Air cylinders that work a gripper's jaws hang by their rear eyes under a flat plate. This bracket holds one eye. Datum: the plate's underside.

- The eye is 16 mm wide with a 12 mm radius. It swings on a 10 mm shoulder screw whose plain part is 50 mm long, with its axis 49 mm below the plate.
- Two M6 screws come down through the plate, 34 mm apart along the pin's direction, and reach 11.5 mm beyond it.
- The cylinder's body starts as little as 20 mm from the pin and must not touch the bracket.
- Two brackets stand side by side, 32 mm apart across the pin's direction, so stay within 31 mm that way.
- Load: 1.9 kN, parallel to the plate and square to the pin, at every grip.
- 1,200 a year.

The bracket is a small block with a slot, so I saw it from flat 6061 bar and mill the fork. It measures 50 by 30 mm and stands 62 mm high. The 50 mm matches the shoulder screw, and the 30 mm leaves 2 mm between neighbours.

The slot is 16.2 mm wide, which guides the eye and leaves cheeks of 16.9 mm. Its floor lies 15 mm from the pin, 3 mm clear of the eye's radius. The pin hole is reamed.

The foot is the tight spot. The load tips it with 1,900 × 49 = 93 N·m, and both screws stand on the centre line. At about 10 kN each, they keep the 30 mm foot shut up to 20 kN × 30 / 6 mm = 100 N·m. The screws must therefore be tightened with a torque wrench. Their threads are 13 mm deep, about two diameters, because aluminium strips sooner than steel.

CAD program (OpenSCAD, mm):

```openscad
// Cylinder clevis, drawn upside down: z = 0 is the plate's underside, and +z runs down from it to the pin.

$fn = 96;
eps = 0.01;

PITCH = 1;  // M6
GRIP_PLATE = [430, 230, 15];
EYE_Z = -64;
CLEVIS = [50, 30, 16];

GRIP_T = GRIP_PLATE[2];
CLEVIS_SCREWS = [for (x = [-17, 17]) [x, 0]];
CLEVIS_DROP = -EYE_Z - GRIP_T;
CLEVIS_H = CLEVIS_DROP + 13;
FORK_W = CLEVIS[2] + 0.2;
FORK_Z = CLEVIS_DROP - 15;
PIN_D = 10;
THREAD_D = 6;
THREAD_DEPTH = 13;

// Blind tapped hole up from z = 0, drilled three pitches deeper.
module tap(d, depth) {
    translate([0, 0, -eps]) {
        cylinder(d = d, h = depth + eps);
        cylinder(d = d - PITCH, h = depth + 3 * PITCH + eps);
    }
}

// The fork's slot, from its floor outward.
module fork() {
    translate([-FORK_W / 2, -CLEVIS[1] / 2 - eps, FORK_Z])
        cube([FORK_W, CLEVIS[1] + 2 * eps, CLEVIS_H - FORK_Z + eps]);
}

module pin() {
    translate([0, 0, CLEVIS_DROP])
        rotate([0, 90, 0])
            cylinder(d = PIN_D, h = CLEVIS[0] + 2 * eps, center = true);
}

difference() {
    translate([-CLEVIS[0] / 2, -CLEVIS[1] / 2, 0])
        cube([CLEVIS[0], CLEVIS[1], CLEVIS_H]);
    fork();
    pin();
    for (p = CLEVIS_SCREWS)
        translate(p) tap(THREAD_D, THREAD_DEPTH);
}
```
